- Holds a hollow-shaft reducer against turning with its output shaft. The shaft carries the reducer's weight.
- Datum: the shaft's axis at the housing's pad; x sideways, y up, z away from the housing.
- Housing pad: x 102 to 134, from y −50 upward, with M10 threads at x 120, y 0 and ±38.
- Reducer: five M8 threads on radius 47, at 0°, 80°, 157.5°, 202.5° and 280°, in a Ø110 face that must stand at z 12. Its case reaches x 100.
- Its hollow shaft, Ø45, stands 2.5 mm out of that face.
- A bearing flange lies 1.5 mm behind z 0, so nothing may stand out there.
- The plate is fitted along z, and on its way passes under a fixed ring at y 54, which reaches from x 130 outward.
- Torque: 114 N m, peaks of 200. 60 a year.

This is a flat torque arm, so it is laser cut from 12 mm S235, and only the screw holes are drilled. If the M10 screws take the whole peak torque as a couple, the outer two carry 200 / 0.076 = 2.6 kN each, which is light for M10.

Those screws stand at x 120, outside the reducer's case, so a key reaches them with the reducer already mounted. The five M8 screws go in from the housing's side and are countersunk flush, as only 1.5 mm is free behind them.

The plate runs from x −60 to 135 and is 120 mm high, which covers the reducer's face and the pad's screws. A Ø60 hole clears the hollow shaft. The two corners at x 135 are cut off by 16 mm. At x 130 the edge is therefore down at y 49, 5 mm under the ring that the plate has to pass.

CAD program (build123d, mm):

```python
"""Reducer plate. z = 0 bears on the housing, and the reducer stands on the other face."""

import math
from build123d import *

PLATE_SCREW_X, PLATE_SCREW_PITCH = 120, 38
PLATE_T, PLATE_H, PLATE_X = 12, 120, (-60, 135)
PLATE_BORE, PLATE_CHAMFER = 60, 16  # it passes under the top ring
GEAR_SCREW_R, GEAR_SCREW_ANGLES = 47, (0, 80, 157.5, 202.5, 280)
THREADS = {  # pitch, tapping drill, clearance hole, counterbore
    4: (0.7, 3.3, 4.5, 8),
    5: (0.8, 4.2, 5.5, 10),
    6: (1, 5, 6.6, 11),
    8: (1.25, 6.8, 9, 14),
    10: (1.5, 8.5, 11, 17.5),
    12: (1.75, 10.2, 13.5, 20),
}
SUNK_HEAD_D = 17.92  # ISO 10642 M8
PLATE_SCREWS = [(PLATE_SCREW_X, k * PLATE_SCREW_PITCH) for k in (-1, 0, 1)]
DOWN = (Align.CENTER, Align.CENTER, Align.MAX)


def polar(radius, angle):
    return radius * math.cos(math.radians(angle)), radius * math.sin(math.radians(angle))


def circle_of(radius, angles, z=0):
    return [Pos(*polar(radius, a), z) for a in angles]


def drilled(d, depth):
    Cylinder(d / 2, depth, align=DOWN, mode=Mode.SUBTRACT)


def countersunk(depth):
    """For an M8 countersunk screw."""
    drilled(THREADS[8][2], depth)
    Cone(0, SUNK_HEAD_D / 2, SUNK_HEAD_D / 2, align=DOWN, mode=Mode.SUBTRACT)


with BuildPart() as plate:
    with BuildSketch() as outline:
        with Locations((sum(PLATE_X) / 2, 0)):
            Rectangle(PLATE_X[1] - PLATE_X[0], PLATE_H)
        chamfer(outline.vertices().group_by(Axis.X)[-1], PLATE_CHAMFER)
        fillet(outline.vertices(), 3)
        Circle(PLATE_BORE / 2, mode=Mode.SUBTRACT)
        with Locations(*PLATE_SCREWS):
            Circle(THREADS[10][2] / 2, mode=Mode.SUBTRACT)
    extrude(amount=PLATE_T)
    with Locations(*[place * Rot(180, 0, 0) for place in circle_of(GEAR_SCREW_R, GEAR_SCREW_ANGLES)]):
        countersunk(PLATE_T)

result = plate.part
```
